A hand-turned shaft passes through a 60 mm steel plate and carries a gear just beyond the plate's inner face. It needs a bearing there.

1. The plate's hole is 30 mm H7 and runs 56 mm deep from the inner face.
2. The shaft's journal is 24.9 mm and covers that whole length.
3. The gear loads the bearing with up to 2.1 kN, always under 10 rpm and only a few times a shift.
4. Grease is put in once, at assembly. Oil and scale dust are about.
5. The bearing must stay in place without any further part, as close to the gear as it can.
6. 500 are needed each year.

Slow, rare turns on one filling of grease suit a plain bronze bush. CuSn12 runs well on a steel journal and tolerates some dirt.

I make it 25 mm long, as long as its bore. The pressure is then 2,100 N / (25 × 25 mm) = 3.4 MPa, which is low for this bronze, and more length would only add metal. It ends flush with the plate's inner face, next to the gear.

The outside is 30.06 mm, so the press fit holds it without a screw or collar. Pressing closes the bore. I therefore bore it to 25 mm, 0.1 mm over the journal, and expect about half of that to remain as running play. Seat and bore are turned in one chucking from cast tube, so that they run true to each other. All four edges have 0.5 mm chamfers, which lead the bush into its hole and the shaft into the bush.

The model, in build123d:

```python
"""Shaft bush."""

from build123d import *

TIGHT = 0.06
EDGE = 0.5
BUSH_D, BUSH_L = 30, 25
JOURNAL_D = 25


def half_section(*corners):
    """Sketch of a turned piece; a corner is (diameter, z) or (diameter, z, chamfer)."""
    with BuildSketch(Plane.XZ) as half:
        Polygon(*[(d / 2, z) for d, z, *_ in corners], align=None)
        for d, z, size in (corner for corner in corners if len(corner) == 3):
            chamfer(half.vertices().sort_by_distance((d / 2, z))[0], size)
    return half.sketch


seat = BUSH_D + TIGHT
with BuildPart() as bush:
    revolve(half_section((JOURNAL_D, 0, EDGE), (seat, 0, EDGE), (seat, BUSH_L, EDGE), (JOURNAL_D, BUSH_L, EDGE)))

result = bush.part
```
